An air-driven slider in our wafer stage runs 32 mm and must end each stroke on an adjustable stop. The stop itself is an M3 x 20 set screw with a lock nut; you design the piece that carries it.

Datum is the stop screw's axis, parallel to the mounting face and 4 mm from it. The face has two M3 threads, 6.5 mm deep, on a line square to that axis, at 5.5 and 12.2 mm from it. The slider's striking face has to stop 12 mm from this line.

The slider arrives at 60 mm/s and then leans on the screw with up to 25 N. A wafer turns 12 mm from the mounting face, so keep 2 mm away from it, screw heads included. A 2 mm sheet guard lies between, its near side 8 mm from the mounting face. At one of the two stops the slider's side passes 5 mm from the stop screw's axis, on the side away from the threads. Clean-room air. Two go into each stage: 600 a year.

The block turns 25 N from the stop screw into the mounting face. That force acts 12.2 mm from the farther of the two fixing screws, which are 6.7 mm apart, so the nearer one resists 25 x 12.2 / 6.7 = 46 N sideways. M3 screws hold that by clamping, and aluminium is strong enough.

It is milled from 6061 bar, 8 x 20 x 8 mm, and anodised. The 8 mm height puts the stop's axis in the middle and leaves 4 mm to the wafer. It also fills the room under the guard, so it may come out under 8 mm but not over, or the block pushes the guard toward the wafer. The block ends 3.8 mm past the stop's axis, 1.2 mm clear of the slider's side. The stop's thread runs through the full 8 mm, 16 turns, so the screw stands firm. Its tip reaches the 12 mm mark with enough left behind the block for the lock nut.

The fixing holes are counterbored 3.5 mm deep, which sinks the 3 mm heads. The counterbores keep 0.7 mm between them and 1 mm to the sides.

CAD program (FreeCAD, mm):

```python
"""Stop block. Its origin lies on the stop screw's axis."""

import FreeCAD as App
import Part
from FreeCAD import Vector

CLEARANCE = {1.6: 1.8, 2: 2.4, 2.5: 2.9, 3: 3.4, 4: 4.5, 8: 8.4}
COUNTERBORE = {1.6: 3.3, 2: 4.3, 2.5: 5, 3: 6, 4: 8, 8: 14}
STOP_BLOCK = (8, 20, 8)
STOP_HOLES = (5.5, 12.2)
X = Vector(1, 0, 0)
Z = Vector(0, 0, 1)


def drill(shape, at, way, d, depth):
    return shape.cut(Part.makeCylinder(d / 2, depth, Vector(*at), way))


def counterbore(shape, at, way, d, depth, seat):
    shape = drill(shape, at, way, CLEARANCE[d], depth)
    return drill(shape, at, way, COUNTERBORE[d], seat)


length, width, height = STOP_BLOCK
stop = Part.makeBox(length, width, height, Vector(-length / 2, -3.8, -height / 2))
stop = drill(stop, (-length / 2, 0, 0), X, 3, length)
for y in STOP_HOLES:
    stop = counterbore(stop, (0, y, -height / 2), Z, 3, height, 3.5)

result = stop
Part.show(result)
```
